A moulded nylon steering knuckle on a robot car pivots in two metal plates, and needs a hard journal at each end that can be tightened without squeezing the plastic. Measured from the knuckle's end face, its 3.77 mm hole is 4.1 mm deep. The plate begins 0.8 mm outside the face, is 1.9 mm thick and has a 4.2 mm hole. An M2.5 x 8 screw with a 5 mm head retains the joint from outside. Inside the knuckle a turning axle comes within 5.6 mm of the face, so the screw's tip must stop short of it. Side load reaches about 94 N when the steering servo stalls and end load 50 N, the swing is up to 32 degrees, and dust gets in. With four to a car, 12,000 are made a year.

Brass C360 runs dry against the plate and turns quickly from bar, which suits 12,000 pieces. The bush has three steps.

- The shank, 3.8 mm in diameter and 3.8 mm long, is knurled and pressed into the 3.77 mm hole.
- The flange, 5.8 x 0.6 mm, seats on the nylon and is the thrust face. It leaves 0.2 mm of play to the plate.
- The journal, 4 mm in diameter and 2.5 mm long, ends 0.4 mm beyond the plate.

The screw's head therefore seats on the journal's end and never grips the plate, yet at 5 mm it cannot pass the 4.2 mm hole. An M2.5 thread runs right through, so the screw clamps only brass. Its tip ends 4.9 mm inside the face, 0.7 mm short of the axle. A stalled servo alone puts 94 / (4 x 1.9) = 12 MPa on the journal.

CAD program (CadQuery, mm):

```python
"""Kingpin bush. Tapped M2.5 through: the kingpin screw seats on the journal's end and clamps no plastic."""

import cadquery as cq

BUSH_D, BUSH_L, BUSH_CHAMFER = 4, 2.5, 0.3  # journal of a kingpin bush
BUSH_FLANGE_D, BUSH_FLANGE_T = 5.8, 0.6  # its flange is the knuckle's thrust face
BUSH_SHANK_D = 3.8
BUSH_SHANK_L = 3.8
PIVOT_M = 2.5


def bush_section():
    """Half section of a kingpin bush, from the shank's end to the journal's; the flange seats on z = 0."""
    shank, journal, c, top = BUSH_SHANK_D / 2, BUSH_D / 2, BUSH_CHAMFER, BUSH_FLANGE_T + BUSH_L
    return [(shank - c, -BUSH_SHANK_L), (shank, c - BUSH_SHANK_L), (shank, 0), (BUSH_FLANGE_D / 2, 0),
            (BUSH_FLANGE_D / 2, BUSH_FLANGE_T), (journal, BUSH_FLANGE_T), (journal, top - c), (journal - c, top)]


section = bush_section()
bush = (
    cq.Workplane("XZ")
    .polyline([(PIVOT_M / 2, section[0][1]), *section, (PIVOT_M / 2, section[-1][1])])
    .close()
    .revolve(360, (0, 0, 0), (0, 1, 0))
)

result = bush
```
